Small air cylinders are clamped in machine plates by an aluminium nose with an M16 x 1.5 thread, which stands 17 mm out from the cylinder's shoulder. The plate is 3 to 8 mm thick with a hole of up to 16.5 mm, and what clamps it must not stand past the nose's tip. It is tightened to 15 N m with an ordinary spanner. Cylinders sit side by side at 30 mm pitch, in a workshop with some coolant mist. Two go with each cylinder, 40,000 a year.

Behind an 8 mm plate 9 mm of nose is left, and a nut 6 mm thick uses four turns of it. At 22 mm across flats it measures 25.4 mm over the corners, so neighbours at 30 mm pitch stay 4.6 mm apart.

A washer face of 20.5 mm spreads the load on the plate. Tightening to 15 N m pulls with roughly 15,000 / (0.2 x 16) = 4,700 N. The bore's chamfer opens to 16.8 mm, just wider than the plate's hole. Over the 108 mm² left round it that is 43 MPa, gentle on an aluminium plate.

The shape is a plain hexagon without undercuts. At 40,000 a year it can be cold formed from C10C, pierced and tapped, with far less waste than turning from hexagon bar. Chamfered corners suit the forming die, and zinc plating holds off the mist.

The part in build123d (millimetres):

```python
"""Mounting nut."""

from math import radians, tan
from build123d import *

NOSE_D = 16
MOUNT_AF, MOUNT_L, MOUNT_FACE_D, MOUNT_FACE_L, MOUNT_CH = 22, 6, 20.5, 0.6, 0.4
UP = (Align.CENTER, Align.CENTER, Align.MIN)


def section(*corners):
    """Half section of a round piece, from (diameter, z) corners."""
    with BuildSketch(Plane.XZ) as sketch:
        with BuildLine():
            Polyline([(d / 2, z) for d, z in corners], close=True)
        make_face()
    return sketch.sketch


cone = MOUNT_AF / 2 * tan(radians(30))
with BuildPart() as nut:
    with BuildSketch(Plane.XY.offset(MOUNT_FACE_L)):
        RegularPolygon(MOUNT_AF / 2, 6, major_radius=False)
    extrude(amount=MOUNT_L - MOUNT_FACE_L)
    revolve(section((0, MOUNT_L), (MOUNT_AF, MOUNT_L), (2 * MOUNT_AF, MOUNT_L - cone), (0, MOUNT_L - cone)), mode=Mode.INTERSECT)
    Cylinder(MOUNT_FACE_D / 2, MOUNT_FACE_L, align=UP)  # washer face
    Hole(NOSE_D / 2)
    chamfer(nut.edges().filter_by(GeomType.CIRCLE).group_by(SortBy.RADIUS)[0], MOUNT_CH)

result = nut.part
```
